Stop dirty air from slipping past the filter of a robot vacuum's bin. The filter hangs under the bin's lid in a hood, and clean air leaves the hood through a port that must line up with a port in the bin's front wall.

Take as datum the lower edge of the foam strip that already runs round the lid, and measure down from it. Both ports are 55 mm wide and reach from 0.2 to 7.8 mm. The hood's flat face is 78 mm wide, centred on the port, and ends at 11.3 mm. With the lid shut, 2.9 mm remain between hood and wall. As the lid swings open, the hood moves straight away from the wall.

The pressure across the joint can reach 1,800 Pa. The lid must still close with light finger pressure, and the bin is opened after every few runs, in fine dust. One per robot, 100,000 a year.

The lid's own strip already closes the joint along the top, so this seal only needs three sides: a U, open upward, that butts against the strip.

It is cut from self-adhesive soft polyurethane foam, 4 mm thick. In the 2.9 mm gap it is squeezed by 1.1 mm, or 28 %. The foam presses back with 5 kPa at 40 %, so at this squeeze it should still exceed the 1.8 kPa across the joint, without making the lid hard to shut. A leak test has to confirm that.

The opening is 55 mm wide and 7.8 mm deep, matching the port. The arms are 8 mm wide, since the hood has room there. Below the port only 3.3 mm of foam fits before the hood ends, and this is the seal's weakest side. Overall it measures 71 x 11.1 mm.

It sticks to the hood, and since the hood moves straight off the wall, the foam is pressed and released rather than scraped. A flat outline like this is die cut.

The part in FreeCAD (millimetres):

```python
"""Port seal. ."""

import FreeCAD as App
import Part
from FreeCAD import Vector

FAN = (-29, -52)
OUTLET = (FAN[0] - 27.5, FAN[0] + 27.5, 11, 21)
SEAL_W = 4
BIN_RIM = 6.8
BIN_LID_T = 2.4
LID_SEAT = BIN_RIM + BIN_LID_T
LID_SEAL = (4, 4)
SKIRT_Z = LID_SEAT + LID_SEAL[1]
TRAY_Z = 42
FILTER_SEAT = TRAY_Z - 5.5
FILTER_T = 10
FILTER_SEAL_T = 3
HOOD_Z = FILTER_SEAT - FILTER_T - FILTER_SEAL_T + 1
CLEAN_PORT = (*OUTLET[:2], SKIRT_Z + 0.2, OUTLET[3])


def port_seal_outline():
    """A U round the clean port; the lid's seal closes its top."""
    l, low, deep = (CLEAN_PORT[1] - CLEAN_PORT[0]) / 2, SKIRT_Z - HOOD_Z + 0.2, SKIRT_Z - CLEAN_PORT[3]
    end = l + 2 * SEAL_W
    return [(-end, low), (end, low), (end, 0), (l, 0), (l, deep), (-l, deep), (-l, 0), (-end, 0)]


points = [Vector(x, y, 0) for x, y in port_seal_outline()]
profile = Part.Face(Part.makePolygon(points + points[:1]))

result = profile.extrude(Vector(0, 0, LID_SEAL[0]))
Part.show(result)
```
